We need the lowest plate of a cord-hung lab platform, 20 a year, for indoor use. Positions are radius and angle from the central axis.

- Three 10 mm posts stand on it at 108.5 mm and 0, 120 and 240 degrees, each held by an M5 screw from below. The parked platform, 2.75 kg, rests on those screw heads and on the two that hold the battery tray.
- Six 15 mm holes lie at 47.5 mm, from 30 degrees in steps of 60. The three studs of an exchangeable tool face pass through those at 30, 150 and 270; the battery tray shuts those at 90 and 210, so a face goes in only the way that locks. The face's weight hangs from a lock above, not from this plate.
- Lab gear bolts on with M5 at 20, 40 and 55 mm on six rays from 0 degrees, and at 75 and 95 mm toward the posts.
- A battery tray stands on top, using two of those M5 holes. Its cover reaches 60.3 mm out toward 60 degrees.

Keep it light, because the platform lifts it.

The plate guides studs and carries a battery, while most of the parked weight goes straight from posts to screw heads. So it can be light: 3 mm acetal weighs about 79 g, where aluminium of the same size would weigh 152. Acetal also lets the studs slide in without scoring.

Everything is a through hole in a flat sheet, so one laser cut makes it, with no tooling for 20 a year.

A triangle follows the three posts. Its sides lie 62.5 mm from the axis, which covers the battery cover by 2.2 mm and leaves 5.5 mm of material beside each post hole. The gear holes nearest the edge keep 4.75 mm to it. Corners are rounded to 8 mm.

All M5 holes are 5.5 mm, so the posts, the tray and lab gear share one size. The stud holes are 15 mm as given.

Of the 24 gear holes in the brief, the plate has thirteen, and the tray's own screws take two of these. The battery tray stands over the other eleven places: at 20 mm on all six rays, at 40 mm toward 60, 120, 180 and 240 degrees, and at 55 mm toward 60. No nut would go on there, and in most of them a screw pushed up from below would meet the tray's floor, 1.2 mm thick, with the lithium battery right behind it. So those eleven are left out, and the plate itself misses that part of the need. Gear bolts to the eleven that stay free, or to an adapter plate on them.

The model, in CadQuery:

```python
"""Bottom plate."""

import math
import cadquery as cq

POSTS = (0, 120, 240)
M5_FREE = 5.5
PLATE_T = 3
POST_R = 108.5
LOW_SIDE = 62.5
LOW_CORNER = 8
DOCK_R, DOCK_D = 47.5, 15  # the studs of the face come in here
INNER_R, INNER_RAYS = 40, (0, 300)  # no gear holes under the battery tray: a screw could reach the battery
OUTER_R, OUTER_RAYS = 55, (0, 120, 180, 240, 300)
RAY_RADII = (75, 95)


def star(radii, angles):
    return [(r * math.cos(math.radians(a)), r * math.sin(math.radians(a))) for a in angles for r in radii]


POST_HOLES = star([POST_R], POSTS)
DOCK_HOLES = star([DOCK_R], range(30, 360, 60))
GEAR_HOLES = star([INNER_R], INNER_RAYS) + star([OUTER_R], OUTER_RAYS) + star(RAY_RADII, POSTS)

result = (
    cq.Workplane("XY")
    .polygon(3, 4 * LOW_SIDE)
    .extrude(PLATE_T)
    .edges("|Z")
    .fillet(LOW_CORNER)
    .faces(">Z")
    .workplane(origin=(0, 0, 0))
    .pushPoints(POST_HOLES + GEAR_HOLES)
    .hole(M5_FREE)
    .pushPoints(DOCK_HOLES)
    .hole(DOCK_D)
)
```
